Where two 6 mm deck panels of a 6 t carrier meet, a cross member has to support both edges and hold them down at mid-width. It is welded between two lengthwise bearers whose facing sides are 860 mm apart and 100 mm high, flush with them on top. The panels leave a 2 mm gap over the member's centre line. Each is held there by one M10 bolt, 14 mm from that line, that can only be screwed in from above. A load on four timbers may put 15 kN at the middle of the span. The deck is hosed down and stands in damp air. Build 120 a year.

The bolts can't be reached from below once the deck is on, and a tube's wall is too thin for a good M10 thread. Countersunk rivet nuts solve both, and the member can be plain S355 hollow section, 60 × 100 × 5, sawn to 860 mm.

The load gives 15 × 0.86 / 4 = 3.2 kN m in the middle, just where the two holes weaken the top wall. The modulus left there is about 28,000 mm³, so the stress is some 115 MPa.

The 60 mm width follows from the bolts. Their 16 mm countersinks reach 22 mm from the centre line, and the tube's flat top ends at 22.5 mm, where its corner radius begins. A narrower tube would put them on the curve. The 100 mm height makes the top flush with the bearers. Their corners are rounded to 12 mm, so each end meets a flat only 76 mm high. That is enough: with a throat of 3 mm, the two upright seams there would carry even the whole 15 kN at 33 MPa. Above and below, the weld fills the curve, and on top it is ground flush.

The nuts' holes are spotted through the finished panels and drilled after welding, so they line up whatever the frame has done.

Water from the hose runs through the gap and past the rivet nuts, and couldn't get out of a tube merely welded shut at both ends; nor could the hot air during welding, since the top holes come later. So the tube has an 8 mm hole in its bottom wall, drilled before the tube is welded in. It lies 100 mm from one end, where the bending is slight: 7.5 × 0.1 = 0.75 kN m.

CAD program (CadQuery, mm):

```python
"""Seam member."""

import cadquery as cq

SIDES = (-1, 1)  # of the gap between the panels
NUT_HOLE = 13
NUT_SINK = 16
VENT = 8  # drains the welded tube, and vents it during welding
VENT_END = 100  # from the vent to the tube's end
RAIL_W, RAIL_H, RAIL_WALL = 60, 100, 5  # hollow section
BEARER_Y = 480
BEARER_W = 100
SEAM_BOLT = 14
MIDDLE_L = 2 * BEARER_Y - BEARER_W
w = RAIL_W
h = RAIL_H
wall = RAIL_WALL
length = MIDDLE_L
top = [(0, s * SEAM_BOLT) for s in SIDES]
bottom = [(VENT_END - length / 2, 0)]

bore = cq.Workplane("XY").box(length, w - 2 * wall, h - 2 * wall).edges("|X").fillet(0.5 * wall)
tube = (
    cq.Workplane("XY")
    .box(length, w, h)
    .edges("|X")
    .fillet(1.5 * wall)
    .cut(bore)
    .faces(">Z")
    .workplane(origin=(0, 0, 0))
    .pushPoints(top)
    .cskHole(NUT_HOLE, NUT_SINK, 90, depth=1.5 * wall)
    .faces("<Z")
    .workplane(origin=(0, 0, 0))
    .pushPoints(bottom)
    .hole(VENT, depth=1.5 * wall)
)

result = tube
```
